At a conveyor's tail end, a plate on each side of the rail guides the idler's axle and holds its tension screw. This is the right-hand one. Datum: the axle's normal position and the rail's side face; y away from the rail's end, z up, x outward.

- The rail ends at y −52.1 and spans z −62 to +38, with M6 nut slots at z −22 and +4.
- A loose 8 mm pin lies across the rail at y −70, z +26; the plate must keep it in.
- The wear strips are located by M3 screws at y −50.6, z −56 and +25.
- The axle, 19.8 across, moves from y −14.5 to +25.5 and must stop there.
- An M5 tension screw runs along y at x 11, z 0. Its head pushes on the plate from outside, with up to 1.35 kN in a jam. A hand must reach it with a spanner.
- Pallets pass at z +53.6.

Dry hall. 600 a year.

The screw pulls beside the web, so the plate needs a stiff nose. I use 3 mm S235, laser cut, with three outward flanges at nose, top and rear, each 20 wide, then zinc plated. Spread over the nose flange's 70 mm height, 1,345 N × 9.5 mm gives about 120 MPa. But the screw sits only 8 mm below that flange's upper edge, so the stress there is much higher and the flange may bend in a jam; this is to be tested.

The axle's slot is 59.8 × 20.2: 40 of travel plus the axle, with 0.4 of play in height. Its ends are the stops. The nose flange's outer face lies at y +50, with a 5.5 hole for the screw.

Two M6 screws at y −64 clamp the plate to the rail. The chain's pull doesn't rely on their grip: the M3 strip screws sit in tapped holes just past the rail, so their shanks stop against its end.

The flat reaches back to y −75 and so covers the loose pin. The top flange lies level with the rail's top and has two M4 holes.

CAD program (CadQuery, mm):

```python
"""Idler plate right. Here z counts from the rail's underside, 62 below the axle; x and y are as in the brief."""

import math

import cadquery as cq

PITCH = 12.7
LINKS = 274
TEETH = 22
RUN_LINKS = (LINKS - TEETH) // 2
AXIS_Y = RUN_LINKS * PITCH / 2
AXIS_Z = 62
RAIL_H = 100
RAIL_L = 1496
SLOT_ZS = (40, 66)
IDLER_PLATE_T = 3
FLANGE_W = 20
FLANGE_HOLE_X = 11
FLANGE_CORNER_R = 4
PLATE_NOSE = 50
PLATE_REAR = -81
IDLER_WEB_YS = (PLATE_REAR + 2 * IDLER_PLATE_T, PLATE_NOSE - 2 * IDLER_PLATE_T)
PLATE_TOP = RAIL_H - 2 * IDLER_PLATE_T
PLATE_SLOPE_Y = 25
NOSE_FLANGE_H = 70
REAR_FLANGE_H = 91
TOP_FLANGE_YS = (-80, 19)
TOP_HOLE_YS = (-40, 0)
PLATE_SCREW_Y = -64
STRIP_SCREW_Y = RAIL_L / 2 + 3 / 2 - AXIS_Y  # the M3 shanks also stop the plate on the rail's end
STRIP_SCREW_ZS = (6, 87)
TAKE_UP_IN = 14.5
TAKE_UP_OUT = 25.5
TAKE_UP_PLAY = 0.4
AXLE_D = 19.8
AXLE_SLOT = (TAKE_UP_IN + AXLE_D + TAKE_UP_OUT, AXLE_D + TAKE_UP_PLAY)
AXLE_SLOT_AT = ((TAKE_UP_OUT - TAKE_UP_IN) / 2, AXIS_Z)
CLEAR = {3: 3.4, 4: 4.5, 5: 5.5, 6: 6.6, 8: 9}


def plate_web(rear, nose, top, thickness):
    """The flat of an end plate, with the holes for its rail screws."""
    return (
        cq.Workplane("YZ")
        .polyline([(rear, 0), (nose, 0), (nose, top + PLATE_SLOPE_Y - nose), (PLATE_SLOPE_Y, top), (rear, top)])
        .close()
        .pushPoints([(PLATE_SCREW_Y, z) for z in SLOT_ZS])
        .circle(CLEAR[6] / 2)
        .extrude(thickness)
    )


def flange(root, outward, length, thickness, width=FLANGE_W):
    """A bend and its flange, centred on the point root of the web's edge."""
    outward = cq.Vector(outward)
    edge = cq.Plane(origin=root, xDir=(1, 0, 0), normal=cq.Vector(1, 0, 0).cross(outward))
    outside = 2 * thickness
    s = math.sqrt(0.5)
    return (
        cq.Workplane(edge)
        .moveTo(0, 0)
        .threePointArc((outside - outside * s, outside * s), (outside, outside))
        .lineTo(width, outside)
        .lineTo(width, thickness)
        .lineTo(outside, thickness)
        .threePointArc((outside - thickness * s, thickness * s), (thickness, 0))
        .close()
        .extrude(length / 2, both=True)
        .faces(">X")
        .edges(cq.selectors.ParallelDirSelector(outward))
        .fillet(FLANGE_CORNER_R)
    )


def top_flange(rear, top, thickness, width):
    front = TOP_FLANGE_YS[1]
    return (
        flange((0, (rear + front) / 2, top), (0, 0, 1), front - rear, thickness, width)
        .copyWorkplane(cq.Workplane("XY", origin=(0, 0, RAIL_H)))
        .pushPoints([(FLANGE_HOLE_X, y) for y in TOP_HOLE_YS])
        .hole(4)  # M4
    )


rear, nose = IDLER_WEB_YS
openings = (
    cq.Workplane("YZ")
    .pushPoints([AXLE_SLOT_AT])
    .rect(*AXLE_SLOT)
    .pushPoints([(STRIP_SCREW_Y, z) for z in STRIP_SCREW_ZS])
    .circle(3 / 2)  # M3
    .extrude(IDLER_PLATE_T)
)
plate = (
    plate_web(rear, nose, PLATE_TOP, IDLER_PLATE_T)
    .union(flange((0, nose, NOSE_FLANGE_H / 2), (0, 1, 0), NOSE_FLANGE_H, IDLER_PLATE_T))
    .union(flange((0, rear, REAR_FLANGE_H / 2), (0, -1, 0), REAR_FLANGE_H, IDLER_PLATE_T))
    .union(top_flange(TOP_FLANGE_YS[0], PLATE_TOP, IDLER_PLATE_T, FLANGE_W))
    .cut(openings)
    .copyWorkplane(cq.Workplane("XZ", origin=(FLANGE_HOLE_X, PLATE_REAR, AXIS_Z)))
    .hole(CLEAR[5])
)

result = plate
```
